Design the rear end of a 350 W wheel motor, 2,000 a year, for a robot that works outdoors. It closes a housing of 76 mm outside and 60.05 mm bore, and centres the rotor's rear ball bearing, 26 mm outside and 8 mm wide, which reaches from 2.5 mm inside the housing's end face to 5.5 mm behind it. The rotor runs in the stator with an air gap of 0.6 mm. A spring-applied 1 N m brake is held by three M3 screws on a 48 mm circle, and its 40.5 mm friction disc bears on this part 8 mm behind the housing's face. A rear cap, also 76 mm across, is drawn to the housing by four M3 screws on a 70 mm circle, which pass through. The faces between housing, shield and cap are bedded in flange sealant.

Two jobs meet here: centring a rotor and serving as a brake's friction face. The second decides the material. Aluminium would score under the disc and plain steel would rust to it, so the shield is turned from 303 stainless bar.

The 60 mm spigot and the 26 mm bearing seat are cut in one chucking, so they share an axis. The spigot has 0.05 mm of play on diameter, little against an air gap of 0.6 mm.

The flange is 8 mm thick, which puts the friction face where the brake needs it. The seat is 8.3 mm deep and leaves the bearing 0.3 mm of end room. A 20 mm opening lets the shaft through and leaves a flat ring for the disc.

The three brake threads lie inside the spigot's circle, where the metal is 10.5 mm thick. The cap's screws pass clearance holes outside it.

The model, in FreeCAD:

```python
"""Motor shield. z runs along the shaft, from the brake toward the motor; the housing's end face lies at z = -122."""

import math
import FreeCAD as App
import Part
from FreeCAD import Vector


def sin(angle):
    return math.sin(math.radians(angle))


def cos(angle):
    return math.cos(math.radians(angle))


CLEAR = {3: 3.4, 4: 4.5, 5: 5.5, 6: 6.6, 8: 9, 10: 11}
EDGE = 0.5
MOTOR_D = 76
MOTOR_AT = (-122, -56)
STATOR_D = 60
MOTOR_BEARING_AT = (-66, -127.5)
SHIELD_AT = -130
BRAKE_PCD = 48
CAP_PCD = 70
BEARINGS = {"6004": (20, 27, 42, 12), "6001": (12, 17.1, 28, 8), "6000": (10, 15.1, 26, 8)}  # bore, parting, outside, width


def ring(pcd, count, start=0):
    return [Vector(pcd / 2 * cos(start + 360 * k / count), pcd / 2 * sin(start + 360 * k / count), 0) for k in range(count)]


def revolved(*corners):
    """Revolves a half section about z. A corner is (diameter, z), or (diameter, z, chamfer)."""
    points, section = [Vector(d / 2, 0, z) for d, z, *_ in corners], []
    for k, (point, (_, _, *chamfered)) in enumerate(zip(points, corners)):
        beside = (points[k - 1], points[(k + 1) % len(points)])
        section += [point + (other - point).normalize() * chamfered[0] for other in beside] if chamfered else [point]
    face = Part.Face(Part.makePolygon(section + [section[0]]))
    return face.revolve(Vector(0, 0, 0), Vector(0, 0, 1), 360)


def holes(places, d, low, high):
    return [Part.makeCylinder(d / 2, high - low, place + Vector(0, 0, low)) for place in places]


seat, top = BEARINGS["6000"][2], MOTOR_BEARING_AT[1] + BEARINGS["6000"][3]
floor = MOTOR_BEARING_AT[1] - 0.3

# the brake's disc rubs on its back
shield = revolved((20, SHIELD_AT), (MOTOR_D, SHIELD_AT, EDGE), (MOTOR_D, MOTOR_AT[0], EDGE), (STATOR_D, MOTOR_AT[0]), (STATOR_D, top, EDGE), (seat, top, EDGE), (seat, floor), (20, floor))
shield = shield.cut(holes(ring(CAP_PCD, 4, 45), CLEAR[3], SHIELD_AT, top))
shield = shield.cut(holes(ring(BRAKE_PCD, 3, 30), 3, SHIELD_AT, top))

result = shield
Part.show(result)
```
